- Turns the press of a wearer's thumb into the pull of a rod, on the side of a toy hand.
- Datum: x forward, z up from the top of the palm plate.
- Pivot at (37.4, −30.5): a 5 mm barrel, 10 mm long, shared with a 3 mm wall and a second 3 mm sheet, which lies against the lever and copies its lower arm.
- Rod pin at (30.5, 4.5), also 5 mm.
- Thumb paddle: a 3 mm sheet, 16 mm deep, crossing both sheets at (64.3, −83.6). It leans 38° forward and is notched 8 mm deep from below.
- Swing 59°, with the lower arm moving forward and up. It ends where the second sheet, whose front edge alone has a hollow 2 mm deep, meets a fixed tab whose near corner is at (52, −31).
- Torque up to 0.4 N m.
- No glue or tools; 5,000 a year.

The barrel leaves 4 mm for this sheet, so 3 mm MDF fits even when the board comes thick. It is strong alike along both arms of a bent outline, and the laser cuts it in one pass.

The upper arm works alone and is worst at the pivot. It is 15 mm wide with a 5.3 mm hole, which leaves 107 mm³: 400 N mm gives 3.7 MPa. The rod pin is 36 mm from the pivot, so the rod gets 11 N at the start. At full swing the rod's line runs only 19 mm from the pivot, and the same torque gives it 21 N.

A straight lower arm would bring the second sheet onto the fixed tab after about 30° of swing. So the arm first runs nearly straight down, then bends forward at a knee to the paddle. That alone allows about 50°; the hollow in the second sheet gives the other 9°.

At the paddle the lever is 16 mm deep, with a slot 3.2 mm wide cut halfway from above. The paddle's own notch completes the crossing. A small tab on each side of the slot has a notch for an elastic band, which shuts the paddle in and ties the two sheets together.

The part in CadQuery (millimetres):

```python
"""Lever, drawn flat: y here is the brief's z."""

from math import atan2, cos, degrees, hypot, radians, sin
import cadquery as cq

MDF = 3  # up to 0.2 over or under
PLAY = 0.2  # slot over tab
NECK = 1.2  # depth of the notch in which a band lies
GROOVE = 1.5
TAB_HEAD = 1.4
TAB_R = 1.2
POST_HOLE = 5.3
LEVER_AT = (37.4, -30.5)
ROD_PIN = (30.5, 4.5)
LEVER_R = 7.5
PADDLE_AT = (64.3, -83.6)
PADDLE_LEAN = 38
LEVER_HALF = 8
LEVER_TAB = 4.5
LEVER_END = [(-14, LEVER_HALF, 12), (10.5, LEVER_HALF, 1), (10.5, -LEVER_HALF, 1), (-16, -LEVER_HALF, 20)]
LEVER_KNEE = [(47.3, -54, 18), (33.5, -60, 25)]


def turned(point, angle, about=(0, 0)):
    x, y, a = point[0] - about[0], point[1] - about[1], radians(angle)
    return (about[0] + x * cos(a) - y * sin(a), about[1] + x * sin(a) + y * cos(a), *point[2:])


def placed(points, at, angle=0):
    return [turned((at[0] + p[0], at[1] + p[1], *p[2:]), angle, at) for p in points]


def outline(points):
    """A plate with the given corners, each (x, y) or (x, y, radius)."""
    plate = cq.Workplane("XY").polyline([p[:2] for p in points]).close().extrude(MDF)
    for x, y, r in [p for p in points if len(p) > 2]:
        plate = plate.edges(cq.selectors.NearestToPointSelector((x, y, MDF / 2))).fillet(r)
    return plate


def slot(at, length, width, angle=0, play=PLAY):
    return (
        cq.Workplane("XY", origin=(*at, 0))
        .transformed(rotate=(0, 0, angle))
        .rect(length + play, width + play)
        .extrude(MDF)
    )


def holes(places, d):
    return cq.Workplane("XY").pushPoints(places).circle(d / 2).extrude(MDF)


def tab(at, width, through, angle=0, necks=(-1, 1), head=TAB_HEAD):
    """A tab that points to +y, notched for a band beyond any sheet that it passes through; the lever's tabs pass through none."""
    sides = []
    for side in (-1, 1):
        x, neck = side * width / 2, side * (width / 2 - NECK)
        notch = [(x, through), (neck, through), (neck, through + GROOVE), (x, through + GROOVE)] if side in necks else []
        sides.append([(x, -1), *notch, (x, through + GROOVE + head, TAB_R)])
    return outline(placed([*sides[0], *reversed(sides[1])], at, angle))


def span(start, end):
    """Length and angle from one point to another."""
    return hypot(end[0] - start[0], end[1] - start[1]), degrees(atan2(end[1] - start[1], end[0] - start[0]))


def arm(start, end, r):
    """A round-ended arm between two pins."""
    length, angle = span(start, end)
    middle = placed([(length / 2, 0)], start, angle)[0]
    return cq.Workplane("XY").center(*middle).slot2D(length + 2 * r, 2 * r, angle).extrude(MDF)


LEVER_TABS = tuple((side * (MDF + PLAY + LEVER_TAB) / 2, LEVER_TAB) for side in (-1, 1))


def lower_arm():
    """The lower arm, which the paddle crosses half and half."""
    x, z = LEVER_AT
    body = outline([
        turned((x + LEVER_R, z), 7, LEVER_AT),
        LEVER_KNEE[0],
        *placed(LEVER_END, PADDLE_AT, -PADDLE_LEAN),
        LEVER_KNEE[1],
        turned((x - LEVER_R, z), 7, LEVER_AT),
    ])
    for (along, width), neck in zip(LEVER_TABS, (-1, 1)):
        at = placed([(along, LEVER_HALF)], PADDLE_AT, -PADDLE_LEAN)[0]
        body = body.union(tab(at, width, 0, -PADDLE_LEAN, (neck,)))
    at = placed([(0, LEVER_HALF)], PADDLE_AT, -PADDLE_LEAN)[0]
    return body.cut(slot(at, MDF, 2 * LEVER_HALF, -PADDLE_LEAN))


lever = (
    arm(LEVER_AT, ROD_PIN, LEVER_R)
    .union(lower_arm())
    .cut(holes([LEVER_AT, ROD_PIN], POST_HOLE))
)

result = lever
```
